Two packs of 136 × 136 × 62 mm and 2 kg each ride in line on the tank of a spraying drone, slid in from the tail by hand and held by two lengthwise 25 mm straps, 35 mm to either side of the middle. With the centre of the tank's four M4 inserts as datum, these lie at ±82 mm across and ±115 mm along, on bosses whose positions scatter by 1 per cent as the tank shrinks; a filler cap reaches to 146 mm ahead, and on each side a hose tee needs an upright face 98.5 mm out, with two M3 screws at 107 and 127 mm toward the tail, 22 mm above the bosses. Landings press with three times the packs' weight, about 120 N, chemicals drip on it, and 150 are needed a year.

Packs, straps and tees all want upright faces round a flat floor, so I fold one piece from 2 mm 5052, an alloy that bends well at a 2 mm inside radius.

Inside it is 138 mm wide and 273 mm long, 1 mm clear of the packs at each side and 1 mm in all lengthwise. The front wall is 28 mm high and stops the packs. The tail has only a 9 mm lip, so a pack is lifted 7 mm over the floor to go in, and the lip then keeps it from sliding back. The side walls are 20 mm high. Two lugs near the tail carry the tees.

One per cent of the 141 mm from datum to insert is 1.4 mm. The screw slots are 8 mm long and point at the datum, which gives an M4 screw 2 mm each way. A window under each pack saves weight.

Hands and straps pass over the cut edges, so it is tumbled after bending and then anodised.

The model, in build123d:

```python
"""Battery tray. Its underside is z = 0 and the tail lies toward +y; the centre of the four inserts is at x = 0, y = 15. DECK_Z and the tee's z are heights over the ground."""

import math
from build123d import *

CLEAR = {3: 3.4, 4: 4.5}
TEE_HOLE = 10
DECK_Z = 217  # the top of the four bosses under the tray
INSERT_SLOT = 8
DECK_INSERTS = [(x, y) for x in (-82, 82) for y in (-100, 130)]
SHEET_T, BEND_R = 2, 2  # the sheet's thickness and its inside bend radius
PACK_W = 136
TRAY_HALF, TRAY_Y = 71, (-127, 150)  # over the walls
TRAY_FRONT, TRAY_LIP, TRAY_END_W = 28, 9, 124  # the packs go in over the lip at the tail, and lie between it and the front wall
TRAY_WALL, TRAY_WALL_Y = 20, (-84, 112)
TRAY_LUG_X, TRAY_LUG_W, TRAY_LUG, TRAY_TEE = 98.5, 28, 27, (132, 229)  # a lug on each side, and y and z of its tee
POWER_Y = TRAY_Y[0] + SHEET_T + PACK_W  # where the two flight packs meet
PACK_Y = (POWER_Y + PACK_W / 2, POWER_Y - PACK_W / 2)
X, Y, Z = Vector(1, 0, 0), Vector(0, 1, 0), Vector(0, 0, 1)
ORIGIN = Vector(0, 0, 0)
CUT = Mode.SUBTRACT


def outline(corners, plane=Plane.XY, radius=0):
    """A sketch through the corners, which are rounded to the radius, or each to its own third number."""
    with BuildSketch(plane) as sketch:
        with BuildLine():
            Polyline([c[:2] for c in corners], close=True)
        make_face()
        for x, y, r in [(*c, radius)[:3] for c in corners]:
            if r:
                fillet(sketch.vertices().sort_by_distance((x, y))[0], r)
    return sketch.sketch


def both_sides(half):
    """The corners of one side, followed by their mirror images about the second axis."""
    return [*half, *[(-c[0], *c[1:]) for c in reversed(half) if c[0]]]


def holes(d, points):
    """Round holes in the sketch at hand."""
    with Locations(points):
        Circle(d / 2, mode=CUT)


def insert_slots(points):
    """Slots in the sketch at hand, over those inserts; each points at their middle, the way that the tank shrinks."""
    middle = sum((Vector(p) for p in points), ORIGIN) / len(points)
    for x, y in points:
        with Locations((x, y)):
            SlotOverall(INSERT_SLOT, CLEAR[4], rotation=math.degrees(math.atan2(y - middle.Y, x - middle.X)), mode=CUT)


def tray_floor():
    """The flat between the bends, with an ear for each screw and a window under each pack"""
    bend, (ear_x, ear_y) = BEND_R + SHEET_T, DECK_INSERTS[2]
    side, lug, front, tail = TRAY_HALF - bend, TRAY_LUG_X - bend, TRAY_Y[0] + bend, TRAY_Y[1] - bend
    half = [(side, front, 2), (side, ear_y - 10, 2), (ear_x + 9, ear_y - 10, 5), (ear_x + 9, ear_y + 10, 5), (side, ear_y + 10, 2),
            (side, tail - TRAY_LUG_W, 2), (lug, tail - TRAY_LUG_W), (lug, tail)]
    with BuildSketch() as floor:
        add(outline(both_sides(half)))
        insert_slots(DECK_INSERTS)
        with Locations([(0, y) for y in PACK_Y]):
            RectangleRounded(100, 96, 16, mode=CUT)
    return floor.sketch


def tray_flange(length, height, screws=()):
    """The upright part of a flange, over its bend."""
    with BuildSketch() as flange:
        add(outline(both_sides([(length / 2, BEND_R + SHEET_T), (length / 2, height, 3)])))
        for screw in screws:
            holes(CLEAR[3], [screw])
    return flange.sketch


def tray_flanges():
    """The middle of each flange's foot, the way that it faces, and its shape: lugs, side walls, lip, front wall."""
    tee_screws = [(y, TRAY_TEE[1] + TEE_HOLE - DECK_Z) for y in (-TEE_HOLE, TEE_HOLE)]
    return [*[(way * TRAY_LUG_X + Y * TRAY_TEE[0], way, tray_flange(TRAY_LUG_W, TRAY_LUG, tee_screws)) for way in (X, -X)],
            *[(way * TRAY_HALF + Y * sum(TRAY_WALL_Y) / 2, way, tray_flange(TRAY_WALL_Y[1] - TRAY_WALL_Y[0], TRAY_WALL)) for way in (X, -X)],
            (Y * TRAY_Y[1], Y, tray_flange(TRAY_END_W, TRAY_LIP)), (Y * TRAY_Y[0], -Y, tray_flange(TRAY_END_W, TRAY_FRONT))]


bend = BEND_R + SHEET_T
with BuildPart() as tray:
    extrude(tray_floor(), SHEET_T, dir=Z)
    for foot, way, flange in tray_flanges():
        with BuildSketch(Plane(foot + (Z - way) * bend, x_dir=way, z_dir=way.cross(Z))):
            Circle(bend)
            Circle(BEND_R, mode=CUT)
            Rectangle(bend, bend, align=(Align.MIN, Align.MAX), mode=Mode.INTERSECT)
        extrude(amount=flange.bounding_box().max.X, both=True)
        extrude(Plane(foot, x_dir=Z.cross(way), z_dir=way) * flange, SHEET_T, dir=-way)

result = tray.part
```
